In a cardboard game, a micro servo sits in a 2 mm card panel that can't hold a thread. This part goes behind the panel and takes the servo's two screws. It must stay in place when the servo is drawn out to the front.

Datum: the centre of the servo's case, seen from the front.
- Case 22.6 mm high and 11.8 mm wide. It slides through with its lead, about 1.1 mm thick, flat along one end.
- Tapping screws 2 x 10 mm, 13.9 mm above and below the datum. They pass 2.5 mm of ear and 2 mm of card first.
- A knock on the servo's arm can pull one screw with about 35 N.
- Room behind the card: 15 mm deep, 9 mm to the left (wires run beyond), 40 mm to the right, 25 mm up and down.

One is required, for dry indoor use.

The screws need something that takes a thread and sticks to card: ABS sheet, sawn and filed to outline, with the two pilot holes drilled. It shouldn't be laser-cut: ABS this thick melts and burns in the beam, and its fumes hold hydrogen cyanide. It is 6 mm thick. The screws have 10 − 2.5 − 2 = 5.5 mm left after ear and card, and the plate takes all of it.

The piece is a U, 38 mm high and 17 mm wide, lying on its side round the case. The cut-out is 23.8 mm high, so the case passes with its lead, and its closed side stands 0.3 mm off the case. The prongs reach 5 mm left of the screws and keep clear of the wires there.

Most of the plate lies to the right, where there is room. It bears on the card over about 370 mm², so a 35 N pull is spread thinly.

The pilot holes are 1.6 mm for the 2 mm screws. Only 1.2 mm of plastic is left between hole and cut-out, so the screws should go in gently.

The model, in build123d:

```python
"""Servo clamp. Takes the ear screws, which clamp the card between it and the ears. It is glued behind the front panel, and stays there when the servo is drawn.
Seen from the front, X points up and Y to the left; the face at z = 6 lies on the card."""

from build123d import *

lead_in = 0.5
servo_length = 22.6
servo_width = 11.8
servo_end_play = 1.2
ear_pitch = 27.8
ear_pilot = 1.6
clamp_length, clamp_back, clamp_reach, clamp_thick, clamp_play = 38, 12, 5, 6, 0.3
plate_corner = 2
FROM_EDGE = (Align.CENTER, Align.MIN)

with BuildPart() as clamp:
    with BuildSketch() as outline:
        with Locations((0, -clamp_back)):
            RectangleRounded(clamp_length, clamp_back + clamp_reach, plate_corner, align=FROM_EDGE)
        with Locations((0, -servo_width / 2 - clamp_play)):
            Rectangle(servo_length + servo_end_play, servo_width + clamp_reach, align=FROM_EDGE, mode=Mode.SUBTRACT)
        chamfer(outline.vertices().group_by(Axis.Y)[-1].sort_by(Axis.X)[1:-1], lead_in)
    extrude(amount=clamp_thick)
    with Locations((0, 0, clamp_thick)), GridLocations(ear_pitch, 0, 2, 1):
        Hole(ear_pilot / 2)

result = clamp.part
```
